The touch panel of our robot trainer needs a support that lets the teacher set its tilt. The panel's case is 248 mm wide and 203 mm high. It pivots on two M6 screws, one through each side, at mid-height and 21 mm behind its front.

Datum: the bench top, below the middle of the pivot axis. The axis is level, 171 mm up. The bench has a slot along that same line, in which M6 nuts can sit anywhere. Leads come out of the panel's lower edge and need room to bend.

The panel and its case weigh about 1.2 kg, but trainees press hard: allow 100 N backward at pivot height. Hands touch every edge. 300 a year.

One U of folded steel does the whole job: a base on the bench and two legs that hold the case between them. It is laser-cut from 3.04 mm sheet, folded twice, tumbled for safe edges and powder-coated. The legs are 248 mm apart inside, so the pivot screws clamp the case and hold its tilt by friction.

A backward push loads each leg edgewise over its 46 mm width, which is stiff. The base strip is the weaker place. Each side twists it with 50 N x 0.171 m = 8.6 N m, about 60 MPa, and that settles the thick sheet.

Two 6.6 mm holes at x = ±90 take the slot's M6 screws. With the pivot at 171 mm, the case clears the bench by at least 67 mm at any tilt, so the leads can bend. The leg tops taper to a rounded point round the pivot holes.

CAD program (OpenSCAD, mm):

```openscad
// Panel stand.

$fn = 96;

eps = 0.01;
clear_m6 = 6.6;  // ISO 273, medium

hmi_pivot = 171;
hmi_case = [248, 203];
hmi_stand = 46;
hmi_stand_sheet = 3.04;
hmi_feet = [-90, 90];

bend = 4;  // inside radius of the sheet
corner = 10;

edge = (hmi_case[0] + hmi_stand_sheet) / 2;
half = hmi_stand / 2;
middle = hmi_stand_sheet / 2;

// An upright area, open-ended at the top, with its two bottom corners rounded.
module trough(width, bottom, top, radius) {
    hull() {
        for (side = [-1, 1])
            translate([side * (width / 2 - radius), bottom + radius])
                circle(radius);
        translate([-width / 2, top - 1])
            square([width, 1]);
    }
}

// The section of the bent sheet.
module strip() {
    difference() {
        trough(2 * (edge + middle), 0, hmi_pivot + 30, bend + hmi_stand_sheet);
        trough(2 * (edge - middle), hmi_stand_sheet, hmi_pivot + 31, bend);
    }
}

// The side view of the arms; its lower corners lie well below the sheet.
module outline() {
    offset(r = corner)
        offset(delta = -corner)
            polygon([
                [-half, -2 * corner],
                [half, -2 * corner],
                [half, hmi_pivot - 14],
                [0, hmi_pivot + 18],
                [-half, hmi_pivot - 14]
            ]);
}

difference() {
    intersection() {
        rotate([90, 0, 0])
            linear_extrude(hmi_stand + 2, center = true)
                strip();
        rotate([90, 0, 90])
            linear_extrude(2 * (edge + 5), center = true)
                outline();
    }

    // pivot holes
    translate([0, 0, hmi_pivot])
        rotate([0, 90, 0])
            cylinder(d = clear_m6, h = 2 * (edge + 5), center = true);

    // holes in the foot
    for (x = hmi_feet)
        translate([x, 0, -eps])
            cylinder(d = clear_m6, h = hmi_stand_sheet + 2 * eps);
}
```
